The screwed filler cap of a spray tank must not leak when the drone banks. Its ring seal lies on the end of a neck, 102 mm inside and 118 mm outside, where the flange of a strainer basket, 105.2 mm across and 1 mm thick, also rests. Under its flange the basket is 101 mm across, so it can shift by 0.5 mm to any side. The cap has a centring recess, 115 mm across and 1 mm deep, and is drawn with 1.6 mm between its face and the neck. No stop sets that gap: the cap is tightened by hand against the ring alone. Fertiliser and solvent-based crop chemicals wet the seal every day, and hirers open the cap at each refill. Each tank has one: 400 a year, and spares.

Solvents decide the material. FKM keeps its shape in crop chemicals that swell cheaper rubbers.

The ring is 2 mm thick, so a 1.6 mm gap would squeeze it by a fifth, but a hand can't close the cap that far. Even soft FKM, of 60 Shore A, then presses back with about 0.9 MPa, or 1.0 kN over the ring's 1150 mm². With friction of 0.2 at the thread and the ring, that takes some 24 N·m, and a hand gives about 10. Those 10 N·m press the ring with 430 N, or 0.37 MPa: far above the liquid's few kPa, but they squeeze it by only about 0.19 mm. So the sheet must be 60 Shore A, and the neck's end and the cap's face must both be faced flat within 0.1 mm, or the cap may leak where either is low.

Its outside is 114.6 mm, which drops into the cap's 115 mm recess and stays central while the cap turns. Its bore is 108 mm. That clears the strainer's flange by 1.4 mm all round while both lie central; if the ring overlapped the flange, it would be pinched there and lifted off the neck elsewhere. The basket can shift by 0.5 mm and the ring by 0.2 mm, which still leaves 0.7 mm clear at worst. A 106 mm bore would clear the flange by only 0.4 mm, so the two could overlap by 0.3 mm. The sealing width is 3.3 mm.

A plain flat ring can be cut from sheet with a steel-rule die. It needs no mould, and spares cost little to keep in stock.

CAD program (build123d, mm):

```python
"""Filler gasket."""

from build123d import *

FILLER_D = 118
FILLER_BORE = 102
GASKET_FREE = 2
FILLER_PITCH = 3


def outline(points, plane=Plane.XY, r=0):
    with BuildSketch(plane) as sketch:
        with BuildLine():
            FilletPolyline(*points, radius=r, close=True) if r else Polyline(*points, close=True)
        make_face()
    return sketch.sketch


def spin(profile, mode=Mode.ADD):
    """Revolves (radius, height) points about Z."""
    revolve(outline(profile, Plane.XZ), Axis.Z, mode=mode)


outside = FILLER_D - FILLER_PITCH - 0.4
bore = FILLER_BORE + 6  # clears the strainer's flange even when both have shifted
z0 = 0
z1 = GASKET_FREE

with BuildPart() as body:
    spin([(bore / 2, z0), (outside / 2, z0), (outside / 2, z1), (bore / 2, z1)])

result = body.part
```
